A telescope's sliding tube needs an end stop, and a thread to carry the lens assembly inside it. Both belong to one part at the tube's front end. Take that end as zero, plus toward the eye.

- Tube: brass, 36 mm outside, 34.8 mm bore, too thin to thread.
- Fixed guide round the tube: 36.1 mm bore, 39 mm outside, chamfered to a flat end face from 36.5 to 38 mm across. At full travel its end face must be met at +5.
- The blow there: 100 N.
- Surrounding barrel: 42 mm bore. To assemble, the part passes a 38.2 mm opening.
- Lens carrier: M36 x 0.5 outside thread, entering 4 mm from the front. Its shoulder seats at -5.5.
- The lens assembly, 34.6 mm across, goes in through this part.
- 200 a year; inside the barrel, out of sight.

The 38.2 mm opening caps the diameter, so I make the ring 38 mm and use all of it. It laps the tube by 5 mm with a 36.1 mm bore, and its rear face is the stop. Allowing for the guide's chamfer, that face bears on about 88 mm², or 1.1 MPa at 100 N.

Soft solder holds it: 100 / (pi x 36 x 5) = 0.18 MPa, so no pin or screw has to pierce the thin tube. A small ledge at zero, where the bore steps down to 35.5 mm, sets the ring's depth on the tube. That bore still lets the 34.6 mm lens assembly through.

Ahead of the tube the ring runs on to -5.5 with 4.5 mm of M36 x 0.5 thread and a run-out, leaving 1 mm of wall. It is turned from C360 brass and parted off. Soldering is done before any glass goes in.

The model, in FreeCAD:

```python
"""Stop ring."""

import FreeCAD as App
import Part
from FreeCAD import Vector

PLAY = 0.1
EDGE = 0.2
PITCH = 0.5
CARRIER_THREAD = 36
THREAD_L = 4
RUN_OUT = 1
SPARE = 0.5  # an inside thread runs this far past the tip of its mate
DRAW_D = 36
STOP_RING_D = 38
RING_LAP = 5
SOCKET_L = THREAD_L + SPARE
SOCKET_END = SOCKET_L + RUN_OUT


def minor(d, pitch=PITCH):
    """The bore in which a thread is cut."""
    return d - pitch


bottom = Vector(0, 0, -SOCKET_END)
length = SOCKET_END + RING_LAP

ring = Part.makeCylinder(STOP_RING_D / 2, length, bottom)
rim = [e for e in ring.Edges if e.BoundBox.ZMax < -SOCKET_END + EDGE]
ring = ring.makeChamfer(EDGE, rim)

ring = ring.cut(Part.makeCylinder(minor(CARRIER_THREAD) / 2, length, bottom))
ring = ring.cut(Part.makeCylinder((DRAW_D + PLAY) / 2, RING_LAP))
ring = ring.cut(Part.makeCylinder(CARRIER_THREAD / 2, SOCKET_L, bottom))

result = ring
Part.show(result)
```
